Inside a robot's base, two cable looms (Ø10 and Ø9) and two Ø6 air tubes rise to a moving loop, and something must hold them still below it. Measured from the vertical axis and a machined ledge, there are two M4 threads in the ledge at radius 93, 11 mm apart crosswise; the cables rise through a slot from radius 116 to 136, tubes 6 mm and looms 16 mm either side of the middle, and are to be gripped with 3.6 mm cable ties about 36 mm below the ledge. A drive flange 10 mm thick covers the ledge but is notched here from radius 85.5 outward; allow for a 30 N tug, and 500 a year.

The grip has to hang below the ledge while the screws go in from above, so the piece is an angle: a foot on the ledge and a leg down through the slot. Bent 2 mm DC01 sheet does that in one hit after laser cutting; tumbling takes the edges off where cables touch, and zinc protects it.

It is 22 mm wide. The tubes lie on the leg's outer face at radius 123, and the looms lie against its two edges. One 6 × 5 mm window, 36 mm down, takes both ties, one round each side. The leg ends 44 mm down.

A 30 N tug at 36 mm bends the leg with 1,080 N mm, or 74 MPa in a 22 × 2 mm section, well under yield. The foot starts at radius 87, so it fits the flange's notch.

CAD program (CadQuery, mm):

```python
"""Harness bracket."""

import cadquery as cq

CLEAR = {3: 3.4, 4: 4.5, 5: 5.5, 6: 6.6, 8: 9}
TIE_T, TIE_HALF, TIE_SCREWS, TIE_WINDOW = 2, 11, [(0, -5.5), (0, 5.5)], (6, 5)  # sheet, half width, screws, the ties' window
BRACKET_SCREW_R, BRACKET_FACE, BRACKET_TIE = 93, 123, 36  # the base's bracket: the cables lie on the face at that radius

bend = BRACKET_FACE - 2 * TIE_T  # the bend's inner radius is the sheet's thickness
start = BRACKET_SCREW_R - 6
deep = BRACKET_TIE + 8

# A foot on z = 0 with two screws, and a leg that reaches down
bracket = (
    cq.Workplane("XZ")
    .moveTo(start, 0)
    .lineTo(bend, 0)
    .tangentArcPoint((BRACKET_FACE - TIE_T, -TIE_T), relative=False)
    .lineTo(BRACKET_FACE - TIE_T, -deep)
    .lineTo(BRACKET_FACE, -deep)
    .lineTo(BRACKET_FACE, -TIE_T)
    .tangentArcPoint((bend, TIE_T), relative=False)
    .lineTo(start, TIE_T)
    .close()
    .extrude(TIE_HALF, both=True)
    .faces("<X").edges("|Z").fillet(3)
    .faces("<Z").edges("|X").fillet(3)
)

screws = (
    cq.Workplane("XY", origin=(BRACKET_SCREW_R, 0, 0))
    .pushPoints(TIE_SCREWS)
    .circle(CLEAR[4] / 2)
    .extrude(TIE_T)
)

tie_window = (
    cq.Workplane("YZ", origin=(BRACKET_FACE - TIE_T, 0, -BRACKET_TIE))
    .rect(TIE_WINDOW[1], TIE_WINDOW[0])
    .extrude(TIE_T)
    .edges("|X").fillet(0.5)
)

result = bracket.cut(screws).cut(tie_window)
```
